On top of a firefighting robot's mast, this housing keeps cameras and a gas detector dry to IP67 and safe from heat. It closes onto a plate 136 mm wide and 205 mm long, with a sealing groove 2.5 mm wide centred 3 mm in from the edge and six self-sealing M5 screws coming up 59 mm to each side, at the middle and 93.5 mm ahead and behind; a detector 82 mm wide, 40 mm long and 44 mm high stands 60.5 mm behind the centre. A 45 mm camera with a 112 mm bezel looks forward 62 mm above the plate, a 30 mm one with a 76 mm bezel looks back at 72 mm, and an M12 sound port faces forward 41 mm to the right at 11 mm. There are 300 mm of height free, and 100 robots a year.

Apart from the cameras and the port, a one-piece shell has a single joint to seal, at the plate. Sand casting in A356 gives that shell at 100 a year without a costly tool, and aluminium keeps the mast's load low.

The walls are 6 mm thick and lean in by 1.5 degrees, so the pattern draws from the open base. The rim is faced after casting; the 2.5 mm groove then has 1.75 mm of flat metal on each side. Six posts grow from the walls inside and take blind M5 threads 11 mm deep, so no screw opens the shell. The screws' holes in the plate lie inside the seal, though, and it is the self-sealing heads that keep water out of them. The posts end 20 mm up, and sand can't draw past them: a bonded sand core forms the room inside and is shaken out through the base.

The roof peaks 140 mm above the plate and falls to both ends. At the front it would cut into the 112 mm bezel, so a round hump of 64 mm radius rises there and gives the bezel a full wall to seal on. Camera and port holes are drilled square to the leaning faces, so that O-rings and bezels sit flat. The front and back walls are faced first, from 2 mm of extra metal on the casting, because an O-ring leaks on a raw sand-cast skin.

CAD program (CadQuery, mm):

```python
"""Sensor head. It faces -y, and its right side is -x; the plate's top lies at z = 1200 and the plate's centre at y = -10.5."""

from math import radians, tan
import cadquery as cq

UP = (0, 0, 1)
DRAFT = tan(radians(1.5))


def both(*points):
    """Each point and its mirror image across the centre plane."""
    return [(side * x, y, z) for x, y, z in points for side in (1, -1)]


RECESS_INWARD = (0, 1, -DRAFT)
HEAD_PLATE_Z = 1194
HEAD_X, HEAD_FRONT, HEAD_BACK, HEAD_PLATE_T, HEAD_WALL, HEAD_CAMERA_Z, HEAD_HUMP = 68, -113, 92, 6, 6, 1262, 64
HEAD_BASE = HEAD_PLATE_Z + HEAD_PLATE_T
HEAD_ROOF = [(HEAD_FRONT - 10, 1303), (-13, 1340), (HEAD_BACK + 10, 1322)]
HEAD_SCREWS = both(*[(HEAD_X - 9, y, HEAD_BASE) for y in (HEAD_FRONT + 9, (HEAD_FRONT + HEAD_BACK) / 2, HEAD_BACK - 9)])


def on_head(x, z, end=HEAD_FRONT):
    return x, end + (z - HEAD_BASE) * DRAFT * (1 if end < 0 else -1), z


SOUND_PORT_AT = on_head(-41, 1211)


def drill(body, at, along, d, depth):
    """Cuts a flat-ended hole into the body; threads are plain, at their major diameter."""
    mouth = cq.Plane(origin=at, xDir=(1, 0, 0), normal=along)
    return body.cut(cq.Workplane(mouth).workplane(offset=-0.5).circle(d / 2).extrude(depth + 0.5))


def drafted(width, length, height):
    """A block on the head's base that narrows upwards."""
    inset = height * DRAFT
    return (
        cq.Workplane("XY", origin=(0, (HEAD_FRONT + HEAD_BACK) / 2, HEAD_BASE))
        .rect(width, length)
        .workplane(offset=height)
        .rect(width - 2 * inset, length - 2 * inset)
        .loft(ruled=True)
    )


def head_form(wall):
    """The sensor head's skin or, with a wall, the room in it."""
    form = drafted(2 * (HEAD_X - wall), HEAD_BACK - HEAD_FRONT - 2 * wall, 160)
    if not wall:
        form = form.edges().filter(lambda e: e.BoundingBox().zlen > 100).fillet(6)
    roof = (
        cq.Workplane("YZ")
        .polyline([(HEAD_ROOF[0][0], HEAD_BASE), *[(v, z - 1.1 * wall) for v, z in HEAD_ROOF], (HEAD_ROOF[-1][0], HEAD_BASE)])
        .close()
        .extrude(400, both=True)
    )
    hump = cq.Workplane("XZ", origin=(0, HEAD_FRONT - 5, HEAD_CAMERA_Z + 3)).circle(HEAD_HUMP - wall).extrude(-110)
    form = form.intersect(roof.union(hump))
    if wall:  # posts for the screws
        post = (
            cq.Workplane("XZ")
            .polyline([(0, 0), (7.5, 0), (7, 16), (3, 20), (0, 20)])
            .close()
            .revolve(360, (0, 0, 0), (0, 1, 0))
        )
        for x, y, z in HEAD_SCREWS:
            form = form.cut(post.translate((x + x / abs(x), y + y / abs(y), z)))
    return form


head = head_form(0).cut(head_form(HEAD_WALL))

# M5 screws from below
for point in HEAD_SCREWS:
    head = drill(head, point, UP, 4.2, 13.4)
    head = drill(head, point, UP, 5, 11)

# M12 x 1 sound port, camera window and back opening
head = drill(head, SOUND_PORT_AT, RECESS_INWARD, 12, 7)
head = drill(head, on_head(0, HEAD_CAMERA_Z), RECESS_INWARD, 45.5, 7)
head = drill(head, on_head(0, HEAD_CAMERA_Z + 10, HEAD_BACK), (0, -1, -DRAFT), 30.5, 7)

result = head
```
